Work is clamped on this rotating table, 600 mm across, in a thermal-spray booth.

Loads and use
- Parts up to 100 kg, at up to 300 rpm. The hoist may set one down on the rim first.
- Fixtures use M8 T-nuts in DIN 650 slots, slid in from the rim. Operators centre parts by eye.
- Hot overspray and metal dust. Hands sweep over it.
- At most 80 kg.

Seat, with the flange's top as datum and angles from one slot
- Flange 180 mm across, with a centring boss of 79.96, 5 high. A nose of 49.5 rises to 13 mm.
- Eight M8 threads on 150, from 22.5° at 45° steps.
- Four M6 threads on 104, at ±22.5° and 180 ± 22.5°.
- Two 6 mm dowels on 124, at −22.5° and 157.5°, standing 10 mm proud.

60 a year.

Slot depth sets the thickness. A slot 18 deep in a 27 mm plate leaves 9 mm below, at about 57 kg. With 981 N on the rim, 210 mm out from the flange, the bending stress is about 10 MPa over the flange's width.

Four slots, 10 wide with a 17 x 7 undercut, open at the rim. Toward the centre they ramp up from full depth, so 17 mm of metal remains at the edge of the centring recess. Eight V-rings 0.6 deep, at 30 mm pitch, guide the eye.

Screw heads are sunk below the face. The dowel holes step down to 5 mm vents, so a dowel cannot climb out.

C45 gives the T-nuts a firm lip. The blank is flame-cut and stress-relieved, since slots on one side would let it warp. It is then milled, and both faces are ground last. Slot edges are broken 0.5 mm for the hands.

The part in build123d (millimetres):

```python
"""Faceplate. z = 0 is its working face; the flange's top, the brief's datum, lies at z = -27."""

import math
from build123d import *

EDGE_BREAK = 0.5  # the chamfer on cut edges that a hand meets
BREAK_LAP = 0.1
PLATE_D, PLATE_T, PLATE_BORE, PLATE_EDGE = 600, 27, 50, 1
SLOT_W, SLOT_DEPTH, TEE_W, TEE_H = 10, 18, 17, 7  # DIN 650 T-slot 10, for M8 nuts
SLOT_COUNT, SLOT_FULL, SLOT_OUT, SLOT_BREAK_END, TEE_END = 4, 90, 32, 36, 100  # radii: full depth, and the ends of run-out, broken edges and undercut
MOUTH_BREAK_L, MOUTH_BREAK_R = 12, 5  # the chamfer across a slot's mouth: straight length, radius of its ends
RING_FIRST, RING_PITCH, RING_COUNT, RING_DEPTH = 58, 30, 8, 0.6  # centring rings, 90 degree vees
OUTER_PCD, OUTER_COUNT, INNER_PCD, DOWEL_PCD, HOLE_ANGLE = 150, 8, 104, 124, 22.5
OUTER_CBORE, INNER_CBORE = (14, 8.3), (11, 6.3)  # diameter, depth
REGISTER_D = 80
REGISTER_DEPTH = 5.5
DOWEL_POCKET = 11
DOWEL_VENT = 5
DOWEL_FREE = 6.2
CLEAR = {4: 4.5, 5: 5.5, 6: 6.6, 8: 9, 10: 11}
DOWN = (Align.CENTER, Align.CENTER, Align.MAX)
FLIP = Rot(180, 0, 0)


def polar(radius, angle):
    return radius * math.cos(math.radians(angle)), radius * math.sin(math.radians(angle))


def circle_of(pcd, count, start=0):
    return [polar(pcd / 2, start + 360 * k / count) for k in range(count)]


MOUTH_BREAK_AT = PLATE_D / 2 + MOUTH_BREAK_R - EDGE_BREAK - BREAK_LAP
RING_RADII = [RING_FIRST + k * RING_PITCH for k in range(RING_COUNT)]
OUTER_HOLES = circle_of(OUTER_PCD, OUTER_COUNT, HOLE_ANGLE)
INNER_HOLES = circle_of(INNER_PCD, 2, HOLE_ANGLE) + circle_of(INNER_PCD, 2, -HOLE_ANGLE)
PLATE_DOWELS = circle_of(DOWEL_PCD, 2, -HOLE_ANGLE)


def chamfered(points):
    """A closed outline; a third number chamfers that corner."""
    out = []
    for k, (a, b, *size) in enumerate(points):
        for other in (points[k - 1], points[(k + 1) % len(points)]) if size else ():
            far = math.hypot(other[0] - a, other[1] - b)
            out.append((a + (other[0] - a) * size[0] / far, b + (other[1] - b) * size[0] / far))
        if not size:
            out.append((a, b))
    return out


def section(points):
    """The sketch of a turned piece's half section: (radius, height[, chamfer])."""
    with BuildSketch(Plane.XZ) as sketch:
        with BuildLine():
            Polyline(*chamfered(points), close=True)
        make_face()
    return sketch.sketch


def holes(places, d, z=0, depth=None, up=False, cbore=None, lead=0):
    """Holes from the face at z, downward or upward, through unless a depth is given; with a counterbore or a lead-in chamfer."""
    with Locations(*[Pos(x, y, z) * (FLIP if up else Rot()) for x, y in places]):
        Cylinder(d / 2, depth or 50, align=DOWN, mode=Mode.SUBTRACT)
        if cbore:
            Cylinder(cbore[0] / 2, cbore[1], align=DOWN, mode=Mode.SUBTRACT)
        if lead:
            Cone(d / 2, d / 2 + lead, lead, align=DOWN, mode=Mode.SUBTRACT)


def broken_edges(places, length, off):
    """Chamfers that run out at their ends, on straight edges so far off each place's x axis; the metal lies toward its +z."""
    with BuildPart() as vee:
        with BuildSketch(Plane.XY.offset(-BREAK_LAP)):
            SlotCenterToCenter(length, 2 * (off + EDGE_BREAK + BREAK_LAP))
        extrude(amount=BREAK_LAP + 2 * EDGE_BREAK, taper=45)
    with Locations(*places):
        add(vee.part, mode=Mode.SUBTRACT)


def mouth_apex(width):
    """Where the two chamfers at a slot's mouth meet, drawn on to its middle line."""
    return (PLATE_D - width) / 2 - EDGE_BREAK


r, bore, register, floor = PLATE_D / 2, PLATE_BORE / 2, REGISTER_D / 2, REGISTER_DEPTH - PLATE_T
vees = [(ring + side * RING_DEPTH, -RING_DEPTH * (side == 0)) for ring in RING_RADII for side in (-1, 0, 1)]
with BuildPart() as plate:
    revolve(section([(bore, 0, PLATE_EDGE), *vees, (r, 0, PLATE_EDGE), (r, -PLATE_T, PLATE_EDGE), (register, -PLATE_T, PLATE_EDGE), (register, floor), (bore, floor)]), Axis.Z)
    for k in range(SLOT_COUNT):
        angle = 360 * k / SLOT_COUNT
        slot_floor = Plane.XY.offset(-SLOT_DEPTH).rotated((0, 0, angle))
        with BuildSketch(slot_floor):  # the throat, which runs out toward the bore
            SlotCenterPoint((r, 0), (SLOT_FULL, 0), SLOT_W)
        run_out = Vector(*polar(SLOT_OUT - SLOT_FULL, angle), SLOT_DEPTH)
        extrude(amount=run_out.length + 3, dir=run_out.normalized(), mode=Mode.SUBTRACT)
        with BuildSketch(slot_floor):
            SlotCenterPoint((r, 0), (TEE_END, 0), TEE_W)
        extrude(amount=TEE_H, mode=Mode.SUBTRACT)
        for width, height in ((SLOT_W, SLOT_DEPTH), (TEE_W, TEE_H)):  # the upright edges of the mouth, which lead as the rim turns, are broken
            apex = mouth_apex(width)
            with BuildSketch(slot_floor):
                Polygon((apex, 0), (apex + width, -width), (apex + width, width), align=None)
            extrude(amount=height, mode=Mode.SUBTRACT)
        mouth = Rot(0, 0, angle) * Location((MOUTH_BREAK_AT, 0, -SLOT_DEPTH), (0, 0, 90))
        broken_edges([mouth * FLIP, mouth * Pos(0, 0, TEE_H)], MOUTH_BREAK_L, MOUTH_BREAK_AT - r)  # so are the ends of its floor and lips
        broken_edges([Rot(0, 0, angle) * Pos(r, 0) * FLIP], 2 * (r - SLOT_BREAK_END), SLOT_W / 2)  # and the throat's long edges
    for places, screw, (cbore, depth) in ((OUTER_HOLES, 8, OUTER_CBORE), (INNER_HOLES, 6, INNER_CBORE)):
        holes(places, CLEAR[screw])
        holes(places, cbore, depth=depth, lead=EDGE_BREAK)
    holes(PLATE_DOWELS, DOWEL_VENT, lead=EDGE_BREAK)
    holes(PLATE_DOWELS, DOWEL_FREE, -PLATE_T, DOWEL_POCKET, up=True, lead=0.5)  # its step shuts the dowel in

result = plate.part
```
